This cross plate carries the robot's two rear castors and its power electronics. Datum: robot's middle, x right, y rear, mm. Its underside is 98 above the floor.

It is welded to a bulkhead at y=280, an end plate at y=455, and cover strips at x=±314 that taper inward 3° behind y=330. Side walls stand on it at |x|=205 to 210. The outer cover is 650 x 950 with 120 corner radii; stay 11 inside it.

- Castors (900 N each, trail 30, plate 4 thick, M8x12 from below): x=±190 and ±250, y=320 and 400.
- M4: (44,345) (172,345) (2,319) (2,377) (-194,424) (-86,424) (-72,424) (36,424); from below (-71,385) (51,385).
- M3: (-175,307) (-35,307) (-175,389) (-35,389) (-105,348).
- M5 screws passing through: (-281,385) (-235,431).
- Grommets for 16 mm holes: (120,425) (-10,298).

Dry warehouse; 300 a year.

The castors set the thickness. An M8x12 screw through a 4 mm castor plate leaves 8 mm of thread. A 10 mm S235 plate takes all of it, and no tip stands up among the electronics.

Strength follows easily. With its wheel turned outward, a castor loads the plate 42.5 mm from the side wall's middle: 900 N × 42.5 mm = 38 Nm. On a strip as long as the castor's 100 mm plate, that is 23 MPa.

The outline is laser-cut: 628 mm wide, with 3° flanks and 109 mm corners that keep 11 mm inside the cover. The small threads are drilled and tapped straight into the plate, so the boxes and the fuse board need no brackets. The two scanner screws get 5.5 mm clearance holes.

The plate is powder coated after welding, with its threads masked.

CAD program (CadQuery, mm):

```python
"""Rear shelf."""

import math
import cadquery as cq

BODY_W, BODY_L, BODY_R = 650, 950, 120
SKIN, DRAFT = 3, 3  # formed ABS: wall, and degrees that the walls lean
SLOPE = math.tan(math.radians(DRAFT))
SEAM = 330
SCAN_X = 258
SCAN_Y = 408
PLATE = 5
SHELF_T = 10
STRIP_T = 8
BAY = 280  # belly, each way from the middle
CHASSIS_X = BODY_W / 2 - SKIN - STRIP_T
SHELF_Z = 98
SHELF = SHELF_Z + SHELF_T
END_Y = 460
CASTOR_X, CASTOR_Y = 220, 360
BASE_CASTOR = dict(holes=(80, 60))
BOARD_EDGE = 5
FUSE_BOARD, FUSE_BOARD_AT = (150, 92), (-105, 348)
BUMPER_LEAD = 120
GROMMET_Y = 425
EAR = 6  # mounting ears of bought boxes: hole from the box
SAFETY, SAFETY_AT = (116, 66, 32), (108, 345)
CONVERTER, CONVERTER_AT = (96, 46, 24), [(-140, 424), (-18, 424)]
CONTACTOR = (46, 40, 44)
CONTACTOR_AT = (2, 348)
CHOPPER, CHOPPER_AT, CHOPPER_LEAD_Y = (110, 60, 26), (-10, 385), 298  # under the rear shelf, which takes its heat
LOOSE = {3: 3.4, 4: 4.5, 5: 5.5, 6: 6.6, 8: 9, 10: 11, 16: 17}
SIDES = (-1, 1)  # left then right, or front then rear


def corners(x, y, center):
    """Front left, front right, rear left, rear right."""
    return [(center[0] + i * x, center[1] + j * y) for j in SIDES for i in SIDES]


def ears(size, center, angle=0):
    """The two ear holes of a box, its length turned by angle from x."""
    reach, a = size[0] / 2 + EAR, math.radians(angle)
    return [(center[0] + i * reach * math.cos(a), center[1] + i * reach * math.sin(a)) for i in SIDES]


SCANNER_FOOT = 32 * math.sqrt(0.5)  # the scanner looks out at 45 degrees
SCANNER_FEET = [(-SCAN_X + i * SCANNER_FOOT, SCAN_Y + i * SCANNER_FOOT) for i in SIDES]
GROMMETS = [(BUMPER_LEAD, GROMMET_Y), (CHOPPER_AT[0], CHOPPER_LEAD_Y)]
CASTOR_SCREWS = [p for i in SIDES
                 for p in corners(BASE_CASTOR["holes"][1] / 2, BASE_CASTOR["holes"][0] / 2, (i * CASTOR_X, CASTOR_Y))]
BOARD_POSTS = corners(FUSE_BOARD[0] / 2 - BOARD_EDGE, FUSE_BOARD[1] / 2 - BOARD_EDGE, FUSE_BOARD_AT) + [FUSE_BOARD_AT]
BOX_SCREWS = [*ears(SAFETY, SAFETY_AT), *ears(CONTACTOR, CONTACTOR_AT, 90),
              *(p for xy in CONVERTER_AT for p in ears(CONVERTER, xy)), *ears(CHOPPER, CHOPPER_AT)]


def end_plan(inset, back):
    """The rear end from above, from y = back rearward; its flanks taper by the draft."""
    nose = BODY_L / 2 - inset
    root, tip = (BODY_W / 2 - inset - (y - SEAM) * SLOPE for y in (back, nose))
    return (
        cq.Sketch()
        .polygon([(-root, back), (root, back), (tip, nose), (-tip, nose), (-root, back)])
        .vertices(">Y")
        .fillet(BODY_R - inset)
    )


# A cross plate with electrics on it
plate = (
    cq.Workplane("XY", origin=(0, 0, SHELF_Z))
    .placeSketch(end_plan(SKIN + STRIP_T, BAY))
    .extrude(SHELF_T)
    .intersect(cq.Workplane("XY").box(2 * CHASSIS_X, 2 * (END_Y - PLATE), 3 * SHELF))
)

for places, d in (
    (SCANNER_FEET, LOOSE[5]),
    (BOX_SCREWS, 4),
    (BOARD_POSTS, 3),
    (GROMMETS, 16),
    (CASTOR_SCREWS, 8),
):
    plate = plate.faces(">Z").workplane(origin=(0, 0, 0)).pushPoints(places).hole(d)

result = plate
```
